Please design the soft end of a child's forearm cuff, at the elbow side. It must keep the cuff's hard rear edge away from the upper arm and clothing when the elbow bends.

The cuff's wall is 2 mm thick and ends 3.1 mm ahead of the padding inside it; take the padding's rear end as datum. At that end the wall is an oval of 67 x 62 mm outside and 63 x 58 mm inside. The padding fills the inside and is flush with the datum. It already covers the forearm, so only the upper arm may touch your part. Nothing may stand behind the datum.

The only load is light rubbing and pressing. Sweat and rain reach it. Each cuff is made to one child, 100 a year.

A hard 2 mm edge has to vanish inside something soft, so the rim is a foam ring that fills the 3.1 mm step behind the wall and swells outward round it. At 100 a year, each a different oval, it is routed from foam sheet and bonded on.

Outside it stands 5.3 mm proud of the cuff and is 6 mm high, which makes it 78 x 73 mm overall. The rear corner has a 5 mm radius, since that is what the upper arm and sleeve meet. The front is hollow: from just outside the cuff's wall it slopes outward and forward to a 2 mm lip, so the edge looks and feels turned over. Round back and hollow front are cut in two setups, one from each side.

The seat covers the wall's full thickness and 0.4 mm more, which hides the cut edge. A 0.8 mm slit across the ring lets it open or close a little to fit the padding.

CAD program (CadQuery, mm):

```python
"""Cuff rim."""

import math
import cadquery as cq

SHELL_T = 2
CUFF_REAR, CUFF_FRONT = (3.1, 33.5, 31, -1), (114, 29.5, 22.5, -1)  # z, half width, half depth, centre y
RIM_OUT, RIM_H, RIM_R, RIM_SEAT, RIM_LIP = 5.3, 6, 5, 0.4, 2  # the rim stands so far out from the shell, round behind and hollow in front
RIM_SEAM_W = 0.8
RIM_SEAM_ANGLE = 140
WRIST_Z = 119


def loop(points):
    return cq.Edge.makeSpline(points, periodic=True, parameters=list(range(len(points) + 1)))


def oval(a, b, out=0, count=24):
    """Points round an ellipse, from the palm side, set out from it by out."""
    turns = [math.pi / 2 + 2 * math.pi * k / count for k in range(count)]
    return [
        cq.Vector(a * math.cos(t), b * math.sin(t), 0)
        + cq.Vector(b * math.cos(t), a * math.sin(t), 0).normalized() * out
        for t in turns
    ]


def band_faces(rings):
    """The wall through a band of rings, straight between two and smooth through more."""
    loops = [loop(ring) for ring in rings]
    if len(loops) == 2:
        return cq.Face.makeRuledSurface(*loops).Faces()
    body = cq.Solid.makeLoft([cq.Wire.assembleEdges([edge]) for edge in loops])
    return [face for face in body.Faces() if face.geomType() != "PLANE"]


def sleeve(*bands):
    """A wall round the limb; each band of rings is one of its faces."""
    faces = [face for rings in bands for face in band_faces(rings)]
    return cq.Solid.makeSolid(cq.Shell.makeShell(faces)).fix()


def cuff_section(z):
    """Half width, half depth and centre of the cuff's outside."""
    share = (z - CUFF_REAR[0]) / (CUFF_FRONT[0] - CUFF_REAR[0])
    return [rear + (front - rear) * share for rear, front in zip(CUFF_REAR[1:], CUFF_FRONT[1:])]


def cuff_ring(z, out=0, up=0):
    a, b, y = cuff_section(z)
    return [p + cq.Vector(0, y, z + up) for p in oval(a, b, out)]


def polar(radius, angle, centre=(0, 0)):
    return centre[0] + radius * math.cos(math.radians(angle)), centre[1] + radius * math.sin(math.radians(angle))


def seam(width, angle=0):
    """A butt seam along the cuff, at an angle from the palm side."""
    return (
        cq.Workplane("XY", origin=(0, 0, -1))
        .box(width, 45, WRIST_Z, centered=(True, False, False))
        .rotate((0, 0, 0), (0, 0, 1), angle)
    )


def rim_ring(out, z):
    return cuff_ring(CUFF_REAR[0], out, z - CUFF_REAR[0])


# No machine here turns a wrapped sheet's edge, so it is cut from foam sheet and bonded round the padding's end, where only the upper arm may touch it
heel = [polar(RIM_R, angle, (RIM_OUT - RIM_R, RIM_R)) for angle in range(0, -91, -15)]
corners = [
    heel[-1],
    (-SHELL_T, 0),
    (-SHELL_T, CUFF_REAR[0]),
    (RIM_SEAT, CUFF_REAR[0]),
    (RIM_OUT - RIM_LIP, RIM_H),
    (RIM_OUT, RIM_H),
    heel[0],
]
bands = [[rim_ring(*point) for point in band] for band in (heel, *zip(corners, corners[1:]))]
rim = cq.Workplane(obj=sleeve(*bands)).cut(seam(RIM_SEAM_W, RIM_SEAM_ANGLE))

result = rim
```
